Users of a laboratory machine change fume filters through a front door. Mains parts lie behind the filters, and this wall keeps hands away from them while letting the filtered air through to the rear.

Datum: left wall's inner face at deck level; x right, z up.

- Spans from the left wall to the right side panel at x = 353.5, and from the deck to the cover, which rests at z = 330 but is hollow up to z = 345 from x = 14 to x = 350.
- The left wall has flanges 20 mm wide and 1.5 mm thick along deck and top, which cross this wall's line. The right panel has one at the top, 28 mm wide.
- A fan in front blows upward, its outlet at z = 182.5. Its throat is 114 mm across with a 46 mm hub; the wall should not choke it.
- No 12 mm test finger may pass anywhere, also under a 30 N push.
- The fan's cable passes at x = 55, z = 175, in a grommet for a 32 mm hole.
- Behind the wall's front face 24 mm of depth is free at the left and right edges, 12 mm in the middle.
- Yearly need: 600.

The wall must stop a finger and pass a fan's full flow. It is a 1.5 mm DC01 sheet, laser-cut, folded, and powder coated together with the cabinet into which it is welded.

The air passes 36 slots of 60 x 5 mm. A 12 mm finger can't enter a 5 mm slot. Together they open 36 x 295 = 10,600 mm², against π/4 x (114² - 46²) = 8,500 mm² in the fan's throat, so the fan stays the narrowest place. Most lie above the fan's outlet.

The sheet stops 4 mm short of the deck and, at its sides, of the cover's level. That clears the neighbours' 1.5 mm flanges by 2.5 mm. At that height all along, 19 mm would stay open under the hollow cover and admit a finger. So the sheet rises to z = 342 from x = 21 to x = 347, which leaves no gap over 7 mm; a slot from z = 326 to 332, open to the right from x = 324, lets the right panel's flange in. The cable hole is 32 mm, and the 29 mm bore of a common grommet would admit a finger too. The grommet here is therefore a hard nylon hole plug, drilled 10 mm for the cable and snapped in from the front, so that a push seats it; the wires are threaded through before their connector goes on.

Flanges of 16 mm on the left and right are folded to the rear. They are the weld faces, and they stiffen the upright edges.

The part in CadQuery (millimetres):

```python
"""Bulkhead, placed as in the cabinet: the brief's datum lies at x = 355, z = 760, and the wall's front face at y = 244, with y to the rear."""

import cadquery as cq

W = 710
T = 1.5
TOP_Z = 1090
DECK_Z = 760
GAP = 3
SPLIT = (W - GAP) / 2
HOUSING_Y = (32, 242)
BULKHEAD_Y = HOUSING_Y[1] + 2
GROMMET_D = 32
FAN_GROMMET = (410, BULKHEAD_Y, 935)
FLANGE = 16
WIDTH = W - SPLIT - 2 * T
HEIGHT = TOP_Z - DECK_Z - 8


def vents(x, z):
    """Slots that pass the filtered air, and no finger."""
    return (
        cq.Workplane("XZ", origin=(x, BULKHEAD_Y, z))
        .rarray(70, 14, 3, 12)
        .slot2D(60, 5)
        .extrude(-T)
    )


# the sheet, with its side flanges folded aft at an inside radius of T
inside = (
    cq.Workplane("XY", origin=(SPLIT + 2 * T, BULKHEAD_Y + T, DECK_Z + 4))
    .box(WIDTH - 2 * T, FLANGE, HEIGHT, centered=False)
    .edges("|Z and <Y")
    .fillet(T)
)
bulkhead = (
    cq.Workplane("XY", origin=(SPLIT + T, BULKHEAD_Y, DECK_Z + 4))
    .box(WIDTH, FLANGE, HEIGHT, centered=False)
    .edges("|Z and <Y")
    .fillet(2 * T)
    .cut(inside)
)

# the top rises into the hollow cover, and leaves a slot for the right panel's flange; drawn from the brief's datum
rise = (
    cq.Workplane("XZ", origin=(SPLIT + T, BULKHEAD_Y, DECK_Z))
    .polyline([(21, HEIGHT), (324, HEIGHT), (324, 332), (347, 332), (347, 342), (21, 342)])
    .close()
    .extrude(-T)
)

# takes a hard nylon hole plug, drilled 10 mm for the cable, that no finger passes
grommet_hole = (
    cq.Workplane("XZ", origin=FAN_GROMMET)
    .circle(GROMMET_D / 2)
    .extrude(4, both=True)
)

result = bulkhead.union(rise).cut(vents(570, 998)).cut(grommet_hole)
```
